The rating plate of a diffusion pump has to sit on the round boiler barrel, whose wall reaches 220 °C. This bracket holds it off the metal.
- Barrel: stainless steel, 122 mm outside. The bracket stays on it permanently.
- Plate: 0.5 mm thick, curved to 66 mm inside radius about the barrel's axis, 62° of arc by 75 mm high. Its centre is 71.5 mm above the barrel's foot, 90° clockwise from the foreline seen from above.
- Four tapping screws, 2.2 × 4.5 mm, hold the plate, at ±28° and ±34 mm from its centre. They must not touch the barrel.
- Air must separate plate and barrel everywhere.
- The only load is the plate's weight and the driving of the screws.
- 200 brackets a year.

I make a bridge: a curved sheet under the whole plate, standing on two folded feet. Metal then leads heat in only through the feet, at the plate's two upright edges; the rest must cross the air gap.

The sheet is 1 mm stainless, with its outer face at the plate's 66 mm radius. Its inner face is at 65 mm and the barrel at 61 mm, so the air gap is 4 mm. The screws need that gap: 4.5 mm less 0.5 mm of plate and 1 mm of bridge leaves 3 mm sticking through, and the tips stop 1 mm short of the wall.

The four holes are 1.7 mm, so that the 2.2 mm screws cut their own thread and no nuts are needed behind.

The feet run the full 75 mm height, which steadies the thin sheet while the screws are driven and gives long edges to weld. Laser cutting, two folds and rolling make it without a press tool, which 200 a year would not repay.

The model, in CadQuery:

```python
"""Rating carrier.

The origin is on the barrel's axis, 71.5 mm above the barrel's foot, level with the plate's centre.
z points up, and x points to the plate's centre.
"""

from math import cos, radians, sin, sqrt

import cadquery as cq

BARREL_D = 122
SHEET = 1  # thickness and inner bend radius
PLATE_R = 66
PLATE_MARGIN = 3.5
PLATE_PILOT = 1.7
CARRIER_LAND = 1.5
RATING = (62, 75)


def pierce(body, angles, z, d, depth=6):
    for angle in angles:
        out = cq.Vector(cos(radians(angle)), sin(radians(angle)), 0)
        pilots = (
            cq.Workplane(cq.Plane(origin=out * (PLATE_R - depth), xDir=(0, 0, 1), normal=out))
            .pushPoints([(-z, 0), (z, 0)])
            .circle(d / 2)
            .extrude(2 * depth)
        )
        body = body.cut(pilots)
    return body


CARRIER_LEG = PLATE_R - 2 * SHEET - sqrt((BARREL_D / 2) ** 2 - (CARRIER_LAND + SHEET) ** 2)


def carrier(arc, height):
    """A rolled bridge on two feet, which keeps a plate off the hot wall."""
    end = radians(arc / 2)
    inner_r = PLATE_R - SHEET
    bend_r = PLATE_R - 2 * SHEET
    foot_r = bend_r - CARRIER_LEG

    def at(r, t, side):
        """A point r out along the bow's end radius and t beyond it."""
        return (r * cos(end) - t * sin(end), side * (r * sin(end) + t * cos(end)))

    body = (
        cq.Workplane("XY", origin=(0, 0, -height / 2))
        .moveTo(*at(PLATE_R, 0, -1))
        .threePointArc((PLATE_R, 0), at(PLATE_R, 0, 1))
        .lineTo(*at(PLATE_R, CARRIER_LAND, 1))
        .tangentArcPoint(at(bend_r, CARRIER_LAND + 2 * SHEET, 1), relative=False)
        .lineTo(*at(foot_r, CARRIER_LAND + 2 * SHEET, 1))
        .lineTo(*at(foot_r, CARRIER_LAND + SHEET, 1))
        .lineTo(*at(bend_r, CARRIER_LAND + SHEET, 1))
        .tangentArcPoint(at(inner_r, CARRIER_LAND, 1), relative=False)
        .lineTo(*at(inner_r, 0, 1))
        .threePointArc((inner_r, 0), at(inner_r, 0, -1))
        .lineTo(*at(inner_r, CARRIER_LAND, -1))
        .tangentArcPoint(at(bend_r, CARRIER_LAND + SHEET, -1), relative=False)
        .lineTo(*at(foot_r, CARRIER_LAND + SHEET, -1))
        .lineTo(*at(foot_r, CARRIER_LAND + 2 * SHEET, -1))
        .lineTo(*at(bend_r, CARRIER_LAND + 2 * SHEET, -1))
        .tangentArcPoint(at(PLATE_R, CARRIER_LAND, -1), relative=False)
        .close()
        .extrude(height)
    )
    angle = arc / 2 - PLATE_MARGIN / radians(PLATE_R)
    return pierce(body, (-angle, angle), height / 2 - PLATE_MARGIN, PLATE_PILOT)


result = carrier(*RATING)
```
